In a cycloidal reducer, lobed discs roll along a ring of loose pins, and each pin passes the lobes' force to the housing.

- Groove in the housing: nominally 6.003 mm in diameter, open toward the discs through a mouth 5.98 mm wide. The pin must turn in it on grease, and must not come out through the mouth.
- Ends: two bearing rings, 18 mm apart, close the groove.
- Discs: two, each touching 8.9 mm of the length, with up to 2.2 kN of rolling load.
- Accuracy: 0.001 mm of pin diameter changes the joint's lost motion by 0.14 arcmin, out of 1 arcmin allowed. Grooves and discs vary by a few thousandths from set to set.
- Assembly: slid in endwise by hand.
- Quantity: 1.2 million a year.

Rolling contact under 2.2 kN calls for a hard, true cylinder. I take 100Cr6 wire, crop it, square it in one blow and harden it through to 62 HRC. Centreless grinding suits a plain pin at 1.2 million a year.

The nominal diameter is 6 mm, which leaves 0.003 mm in the groove for grease. Since grooves and discs vary, the pins are sorted in classes of 0.001 mm from 5.995 to 6.005 mm, and each housing gets the class that fits. Even the smallest is wider than the 5.98 mm mouth, so it stays in.

The length is 17.9 mm, ground at both ends. That leaves 0.1 mm between the bearing rings, so the pin isn't clamped and can turn. A 0.3 mm chamfer at each end guides it into the groove, and both ends are alike, so it can't be fitted the wrong way round.

The model, in CadQuery:

```python
"""Ring pin."""

import cadquery as cq

BREAK = 0.3
PIN_L = 17.9
PIN_D = 6  # the middle class of 5.995 to 6.005, all wider than the grooves' mouths

result = (
    cq.Workplane("XY")
    .circle(PIN_D / 2)
    .extrude(PIN_L)
    .edges("%CIRCLE")
    .chamfer(BREAK)
)
```
